This is the turning lid of a drone's outrunner motor: it joins magnet ring, shaft and propeller. All heights are above the arm's axis, all diameters about the rotor's.

- Magnet ring: steel, 104 outside, 101 bore, top edge at 63 mm. The magnets' faces lie on 97 mm and need a gap of 0.5 mm to the stator. The magnets end at 60.5 mm; above that the ring's bore is free.
- Coil heads reach 63.7 mm between radii 36 and 46 mm.
- Shaft: 12 mm, with a 16 mm head whose underside lies at 78 mm.
- A spacer on the bearing ends at 64.5 mm round the shaft.
- Propeller hub: sits at 78 mm, held by four M4 screws on a 31 mm circle that reach down to 68 mm.
- Blade bolts turn with it at radius 43 mm and end at 68.5 mm.

It carries 11.5 N m and 260 N of lift at up to 4200 rpm. Cooling air rises through the windings and must get out; so must rain. 1,200 a year.

Coils below and blade bolts above leave under 5 mm for the lid. Its plate lies from 64.5 to 68 mm: 3.5 mm thick, 0.8 mm over the coils and 0.5 mm under the bolts.

The bell is turned from 6061-T6, because shaft bore and ring spigot must share one axis to keep the 0.5 mm air gap. The bore is 11.97 mm, a press fit on the shaft. The spigot is 100.94 mm and leaves 0.03 mm all round for the adhesive. In the middle a 44 mm boss rises to 78 mm. It seats the hub and gives the M4 screws 10 mm of thread. At peak torque each screw passes on 11.5 N m/(4 x 15.5 mm) = 185 N. The lift goes from the boss into the shaft's head.

Twelve round pockets, 3 mm high, are then milled into the rim. They open into the room over the windings, and as the bell spins they fling air and water out.

The part in CadQuery (millimetres):

```python
"""Motor bell."""

import math
import cadquery as cq

MOTOR_D = 104
STATOR_D = 96
STATOR_Z = 41
STATOR_H = 20
AIR_GAP = 0.5
RING_TOP, RING_BORE = 63, 101
BELL_UNDER, BELL_TOP, BELL_CHAMFER, BELL_BOSS_D, HUB_Z = 64.5, 68, 1, 44, 78
BELL_ROOM_D = STATOR_D + 2 * AIR_GAP
BELL_VENTS, BELL_VENT_D, BELL_VENT_R, BELL_VENT_Z, BELL_VENT_H = 12, 20, 55, 63.5, 3  # round slots in the rim, which fling the air out
SHAFT_D = 12
BELL_SPIGOT_Z = STATOR_Z + STATOR_H + 0.4
HUB_PCD = 31
HUB_SCREWS = [(s * HUB_PCD / 2 * math.sqrt(0.5), t * HUB_PCD / 2 * math.sqrt(0.5)) for s in (-1, 1) for t in (-1, 1)]


def bell_profile():
    """The bell as turned (radius, z): the room under it, its spigot and rim, its top."""
    r, spigot, bore = MOTOR_D / 2, RING_BORE / 2 - 0.03, SHAFT_D / 2 - 0.015
    room = [(BELL_ROOM_D / 2, BELL_SPIGOT_Z), (BELL_ROOM_D / 2, BELL_UNDER), (bore, BELL_UNDER), (bore, HUB_Z - 0.5), (bore + 0.5, HUB_Z)]
    rim = [(spigot - 0.4, BELL_SPIGOT_Z), (spigot, BELL_SPIGOT_Z + 0.4), (spigot, RING_TOP), (r, RING_TOP)]
    top = [(BELL_BOSS_D / 2 - 0.5, HUB_Z), (BELL_BOSS_D / 2, HUB_Z - 0.5), (BELL_BOSS_D / 2, BELL_TOP), (r - BELL_CHAMFER, BELL_TOP), (r, BELL_TOP - BELL_CHAMFER)]
    return room, rim, top


room, rim, top = bell_profile()
bell = cq.Workplane("XZ").polyline(room + top + rim[::-1]).close().revolve(360, (0, 0, 0), (0, 1, 0))

vents = (
    cq.Workplane("XY")
    .workplane(offset=BELL_VENT_Z)
    .polarArray(BELL_VENT_R, 0, 360, BELL_VENTS)
    .circle(BELL_VENT_D / 2)
    .extrude(BELL_VENT_H)
)
screws = (
    cq.Workplane("XY")
    .workplane(offset=BELL_UNDER)
    .pushPoints(HUB_SCREWS)
    .circle(4 / 2)
    .extrude(HUB_Z - BELL_UNDER)
)

result = bell.cut(vents).cut(screws)
```
